Two of these carry a cross slide above a vehicle's round steel table, 138 mm either side of its centre; that makes 40 a year. The slide's flat base lies 54 mm above the table. Along the bearer, from its middle, M10 bolts pass down from base to table at ±60 and ±200 mm, and a 10 mm dowel through all three at 130 mm. The table's edge is 305 mm from its centre. Four cables of 10 mm cross under the base at the bearer's middle, side by side over 64 mm, with their centres 15 mm above the table. With the load offset and pushed sideways, one bearer takes up to 3,100 N downward, and at times a slight lift. The surroundings are dry, with metal chips.

What matters is that both bearers have the same height, or the slide's base is bent when the bolts are tightened. I mill them from 6061 to 54 mm, lying on their side, then drill and ream them standing. They are anodised.

Each is 480 mm long and 40 wide. That leaves 40 mm beyond the outer bolts, and the corners, 287 mm from the centre, still lie on the table. The bolts pass through 11 mm holes; the reamed dowel hole fixes the position.

For the cables I cut an arch 88 mm wide and 38 high, open at the bottom, with 12 mm corners. It leaves 12 mm beside the outer cables, and 16 mm of metal above. If the whole 3,100 N stood in the middle of that bridge, it would bend with 3,100 x 0.088 / 4 = 68 Nm, a stress of 40 MPa in a section of 40 x 16 mm.

CAD program (FreeCAD, mm):

```python
"""Bearer."""

import FreeCAD as App
import Part
from FreeCAD import Vector

CLEARANCE = {3: 3.4, 4: 4.5, 5: 5.5, 6: 6.6, 8: 9, 10: 11}
TABLE_TOP = 306
SEAT_DEPTH = 2
X_SEAT = 378
X_BASE_T = 20
BEARER_W = 40
BEARER_L = 480
BEARER_BOLTS = (-200, -60, 60, 200)
BEARER_DOWEL = 130
BEARER_H = X_SEAT + SEAT_DEPTH - X_BASE_T - TABLE_TOP
DOWN = Vector(0, 0, -1)


def box(x0, x1, y0, y1, z0, z1):
    return Part.makeBox(x1 - x0, y1 - y0, z1 - z0, Vector(x0, y0, z0))


def drill(points, d, depth, way=DOWN):
    return [Part.makeCylinder(d / 2, depth, Vector(*p), way) for p in points]


part = box(-BEARER_L / 2, BEARER_L / 2, -BEARER_W / 2, BEARER_W / 2, 0, BEARER_H)

cable_way = box(-44, 44, -BEARER_W, BEARER_W, -20, 38)  # cable way
cable_way = cable_way.makeFillet(12, [e for e in cable_way.Edges if e.BoundBox.YLength > BEARER_W])

holes = drill([(x, 0, BEARER_H) for x in BEARER_BOLTS], CLEARANCE[10], BEARER_H)
holes += drill([(BEARER_DOWEL, 0, BEARER_H)], 10, BEARER_H)

result = part.cut([cable_way] + holes)
Part.show(result)
```
